The wall between a desk's kneehole and its left drawer bay hangs from the structure above. Heights count from the bay's floor, and distances run back from the case's front. The top lies at height 229, with 8 mm dowels at 183, 323, 463 and 603. Two rails cross under the top: one 75 × 14 mm, centred at 61, with 4 × 45 mm screws down through it at 41 and 81; the other 20 × 70 mm, centred at 438. The back's face is at 621.5, with dowels at heights 50 and 178. The bay's 19 mm bottom butts on with five dowels, 8 mm below its upper face, from 43 to 603. Drawer slides take screws 13 mm deep at 56, 184 and 376, at heights 74 and 177 on the bay side and 166.5 on the kneehole side. Separate 3 mm strips cover the front and lower edges, the lower one flush with the bottom. The wall may take 900 N from the top and 50 N per slide. The yearly need is 300.

Slides need walls that stay flat and parallel, so this is veneered plywood, 19 mm thick, routed from sheet. It measures 618.5 × 245 mm and runs 16 mm below the bay's floor, so that, with its strip, it covers the end of the bottom and gives its dowels a face to enter.

Two notches in the upper edge let the rails pass in one length. They are 75.2 × 14 mm and 20.2 × 70.5 mm, with 4.5 mm corners left by the cutter. Under the front notch, two 2.8 mm pilots go 32 mm into the wall for the screws that it hangs from.

The slide pilots are 14 mm deep. Two from opposite faces would meet in 19 mm of plywood if they were in line, but the nearest rows are 10.5 mm apart in height, which leaves 8 mm between holes. Dowel bores in the face stop at 13 mm and leave 6 mm under the kneehole's show face.

The model, in FreeCAD:

```python
"""Left knee side: the wall between the kneehole and the left drawer bay, which lies toward -x.

Heights count from the bay's floor, but y = 0 is the case's mid-depth, 323 mm behind its front.
"""

import FreeCAD as App
import Part
from FreeCAD import Vector

DEPTH = 699
HEIGHT = 787
CASE_PROUD, PULL_REACH = 6, 34  # the case ahead of the legs' axes, and the pulls ahead of the case
LEFT = -1
FIT = 0.2
PLAY = 0.5  # where dowels locate a piece and it only passes another
SWELL_D = 50
LEG_Y = (DEPTH - SWELL_D / 2 - CASE_PROUD - PULL_REACH) / 2
PANEL, CASE_H = 19, 267
LIP = 3
CASE_Y = LEG_Y + CASE_PROUD
CORE_Y = CASE_Y - LIP
CASE_Z, UNDER_TOP = HEIGHT - CASE_H, HEIGHT - PANEL
BAY_Z, BAY_H = CASE_Z + PANEL, CASE_H - 2 * PANEL
BACK_Y = CORE_Y - 12  # the middle of the back's thickness
BACK_FACE = BACK_Y - PANEL / 2
RAIL_T = 20
RAIL_H = 70
RAIL_Y = 115
FRONT_RAIL_W = 75
FRONT_RAIL_T = 14
FRONT_RAIL_Y = -262
NOTCH_R = 4.5
DOWEL_D, DOWEL_LENGTH, DOWEL_REACH = 8, 30, 12  # it reaches 12 into a face, and the rest into an edge
GLUE_ROOM = 1
FACE_BORE, EDGE_BORE = DOWEL_REACH + GLUE_ROOM, DOWEL_LENGTH - DOWEL_REACH + GLUE_ROOM
WALL_DOWEL_YS = range(-280, 281, 140)
KNEE_DOWEL_YS, BOTTOM_DOWEL_H = WALL_DOWEL_YS[1:], (LIP - PANEL) / 2
BACK_DOWEL_HS = (50, 178)
HANGER_YS = (-20, 20)  # each kneehole side hangs from the front rail on two screws
CASE_SCREW_LENGTH, CASE_SCREW_PILOT = 45, 2.8
CHANNEL_SCREW_LENGTH, CHANNEL_SCREW_PILOT = 16, 2.5
GAP = 2.5
FRONT_T = 19
SHALLOW_H = 86.5
INSIDE_L, BOX_T = 381, 12
BOX_DROP, UPPER_DROP = 14, 24  # rims below the fronts' top edges: boxes pass the front rail, and the upper slides pass the screws that hold the desk's legs to the case
FLOOR_T = 6
FLOOR_UP = 6
BOX_L = INSIDE_L + 2 * BOX_T
BOX_Y = -CASE_Y + FRONT_T + BOX_L / 2
BOSS_H = 3
SETBACK, HOLE_PITCH = 37, 32
STAGGER = 10  # the centre slides sit lower, so that the screws in the two faces of a kneehole side miss each other
CHANNEL_HOLE_YS = [SETBACK - BOX_L / 2 + HOLE_PITCH * n for n in (0, 4, 10)]


class Drawer:
    """One size of drawer: its front's top edge, and the depth inside."""

    def __init__(self, top, inside_h, drop=BOX_DROP, stagger=0):
        self.top = top
        self.box_h = FLOOR_UP + FLOOR_T + inside_h
        self.box_z = top - drop - self.box_h / 2
        self.slide_z = self.box_z - stagger


UPPER = Drawer(UNDER_TOP - GAP, 39, UPPER_DROP)
LOWER = Drawer(UPPER.top - SHALLOW_H - GAP, 87)
CENTRE = Drawer(UPPER.top, 60, stagger=STAGGER)


def bores(points, direction, d, depth):
    """Bores from points on a face, along the direction."""
    return [Part.makeCylinder(d / 2, depth, point, direction) for point in points]


def rail_notch(y, width, depth):
    """The room for a rail, down from a wall's upper edge."""
    room = Part.makeBox(
        2 * PANEL,
        width + FIT,
        2 * depth,
        Vector(-PANEL, y - (width + FIT) / 2, BAY_H - depth),
    )
    return room.makeFillet(NOTCH_R, [e for e in room.Edges if e.BoundBox.XLength > PANEL])


def channel_bores(side, thickness, heights):
    points = [
        Vector(side * thickness / 2, BOX_Y + y, z - BAY_Z) for z in heights for y in CHANNEL_HOLE_YS
    ]
    depth = CHANNEL_SCREW_LENGTH - BOSS_H + 1
    return bores(points, Vector(-side, 0, 0), CHANNEL_SCREW_PILOT, depth)


hand = LEFT
down = Vector(0, 0, -1)

side = Part.makeBox(
    PANEL,
    CORE_Y + BACK_FACE,
    BAY_H + PANEL - LIP,
    Vector(-PANEL / 2, -CORE_Y, LIP - PANEL),
)
side = side.cut(rail_notch(RAIL_Y, RAIL_T, RAIL_H + PLAY))
side = side.cut(rail_notch(FRONT_RAIL_Y, FRONT_RAIL_W, FRONT_RAIL_T))
side = side.cut(bores([Vector(0, y, BAY_H) for y in KNEE_DOWEL_YS], down, DOWEL_D, EDGE_BORE))
side = side.cut(
    bores(
        [Vector(0, FRONT_RAIL_Y + y, BAY_H) for y in HANGER_YS],
        down,
        CASE_SCREW_PILOT,
        CASE_SCREW_LENGTH + 1,
    )
)
side = side.cut(
    bores([Vector(0, BACK_FACE, h) for h in BACK_DOWEL_HS], Vector(0, -1, 0), DOWEL_D, EDGE_BORE)
)
side = side.cut(
    bores(
        [Vector(hand * PANEL / 2, y, BOTTOM_DOWEL_H) for y in WALL_DOWEL_YS],
        Vector(-hand, 0, 0),
        DOWEL_D,
        FACE_BORE,
    )
)
side = side.cut(channel_bores(hand, PANEL, (UPPER.slide_z, LOWER.slide_z)))
side = side.cut(channel_bores(-hand, PANEL, (CENTRE.slide_z,)))

result = side
Part.show(result)
```
